This lever joins a door closer's shaft to the elbow of its folding arm. The shaft offers a 10.4 mm square, 11.5 mm long above a shoulder, with an M5 screw and a 15 mm washer on top. Taking the shoulder as datum, a fixed hexagon nut ends 0.5 mm below it, and the elbow pin's 16 mm collar sits 29 mm above it, 250 mm from the shaft's axis; the pin has a 9 mm tail. The forearm pulls on that pin 15.5 mm above the collar's seat. In the worst case, a door forced shut, it pushes with 830 N at 14 degrees to the lever, which puts 50 Nm on the shaft. The lever is in full view indoors, and 150,000 are made a year.

A deep hub for the square and a slim blade with its top 29 mm above the shoulder call for very different sections in one piece. Drop forging in C45 gives both, with a crank between them and 4 degrees of draft. The hub is then recessed, drilled and broached, and the arm painted.

The blade is 5.5 mm thick and tapers from 29 to 24 mm wide. The forearm's push acts about 18 mm above its middle and bends it flatwise by 830 × cos 14° × 18 = 14.5 Nm, some 100 MPa near the hub. The 50 Nm edgewise adds about 60 MPa there. Normalised C45 yields at roughly twice that sum.

The hub is 24 mm across at its foot, which leaves nearly 5 mm outside the socket's corners. Its 10.5 mm socket is 12 mm deep, 0.5 mm more than the square, so the washer clamps the arm. A 16 mm recess sinks washer and screw. The tail's hole is 9.1 mm.

CAD program (FreeCAD, mm):

```python
"""Main arm."""

from math import asin, cos, radians, sin, sqrt, tan

import FreeCAD as App
import Part
from FreeCAD import Vector

SQUARE = 10.5
ARM_L, ARM_T, ARM_W, ARM_TIP_W, ARM_TOP, ARM_DRAFT, ARM_EDGE = 250, 5.5, 29, 24, 29, 4, 1.5
HUB_D, CRANK_R, CRANK_TO, BLEND_Z = 24, 70, 32, 6
HUB_SEAT, HUB_RECESS_D = 12, 16
TAIL_HOLE = 9.1


def slope(angle):
    return tan(radians(angle))


def is_sharp(edge):
    """The rims of the arm and the hub, without the smooth joints between their faces."""
    center = edge.CenterOfMass
    side = abs(center.y) > ARM_TIP_W / 3 + 2 and edge.BoundBox.XLength > 1
    return side or center.x > ARM_L + 2 or center.x < -5 or center.z < 0.1


def crank_line():
    """The arm's top, seen from the side."""
    rear, tip = -2 * ARM_W, ARM_L + 2 * ARM_W
    center_z = ARM_TOP - CRANK_R
    start = Vector(CRANK_TO, 0, ARM_TOP)
    middle = Vector(
        CRANK_TO - CRANK_R * sin(radians(22.5)), 0, center_z + CRANK_R * cos(radians(22.5))
    )
    end = Vector(CRANK_TO - CRANK_R / sqrt(2), 0, center_z + CRANK_R / sqrt(2))
    lines = Part.makePolygon([
        end,
        Vector(rear, 0, end.z),
        Vector(rear, 0, 2 * ARM_TOP),
        Vector(tip, 0, 2 * ARM_TOP),
        Vector(tip, 0, ARM_TOP),
        start,
    ])
    return Part.Wire([Part.Arc(start, middle, end).toShape()] + lines.Edges)


def arm_outline(z, inset=0):
    lean = asin((ARM_W - ARM_TIP_W) / 2 / ARM_L)
    rear, tip = ARM_W / 2 - inset, ARM_TIP_W / 2 - inset
    rear_left = Vector(rear * sin(lean), rear * cos(lean), z)
    rear_right = Vector(rear * sin(lean), -rear * cos(lean), z)
    tip_right = Vector(ARM_L + tip * sin(lean), -tip * cos(lean), z)
    tip_left = Vector(ARM_L + tip * sin(lean), tip * cos(lean), z)
    return Part.Wire([
        Part.Arc(rear_left, Vector(-rear, 0, z), rear_right).toShape(),
        Part.LineSegment(rear_right, tip_right).toShape(),
        Part.Arc(tip_right, Vector(ARM_L + tip, 0, z), tip_left).toShape(),
        Part.LineSegment(tip_left, rear_left).toShape(),
    ])


def arm_forging():
    under = ARM_TOP - ARM_T
    bottom = arm_outline(0, ARM_TOP * slope(ARM_DRAFT))
    arm = Part.makeLoft([bottom, arm_outline(ARM_TOP)], True, True)

    # the hub, blended into the underside
    draft = radians(ARM_DRAFT)
    blend = Vector(HUB_D / 2 + BLEND_Z * slope(ARM_DRAFT), 0, BLEND_Z)
    blend_end = Vector(CRANK_TO, 0, under)
    handle = 1.2 * blend.distanceToPoint(blend_end) / 3
    curve = Part.BezierCurve()
    curve.setPoles([
        blend,
        blend + Vector(handle * sin(draft), 0, handle * cos(draft)),
        blend_end - Vector(handle, 0, 0),
        blend_end,
    ])
    lines = Part.makePolygon([
        blend_end,
        Vector(ARM_L + ARM_W, 0, under),
        Vector(ARM_L + ARM_W, 0, 0),
        Vector(HUB_D / 2, 0, 0),
        blend,
    ])
    profile = Part.Face(Part.Wire(lines.Edges + [curve.toShape()]))
    hub = profile.revolve(Vector(0, 0, 0), Vector(0, 0, 1), 360)

    crank = Part.Face(crank_line()).extrude(Vector(0, 2 * ARM_W, 0))
    crank.translate(Vector(0, -ARM_W, 0))
    arm = arm.cut(hub).cut(crank)
    return arm.makeFillet(ARM_EDGE, [edge for edge in arm.Edges if is_sharp(edge)])


recess = Part.makeCylinder(HUB_RECESS_D / 2, ARM_TOP, Vector(0, 0, HUB_SEAT))
square = Part.makeBox(SQUARE, SQUARE, ARM_TOP, Vector(-SQUARE / 2, -SQUARE / 2, 0))
square = square.makeFillet(0.5, [edge for edge in square.Edges if edge.BoundBox.ZLength > 1])
tail_hole = Part.makeCylinder(TAIL_HOLE / 2, ARM_TOP, Vector(ARM_L, 0, 0))

result = arm_forging().cut(recess).cut(square).cut(tail_hole)
Part.show(result)
```
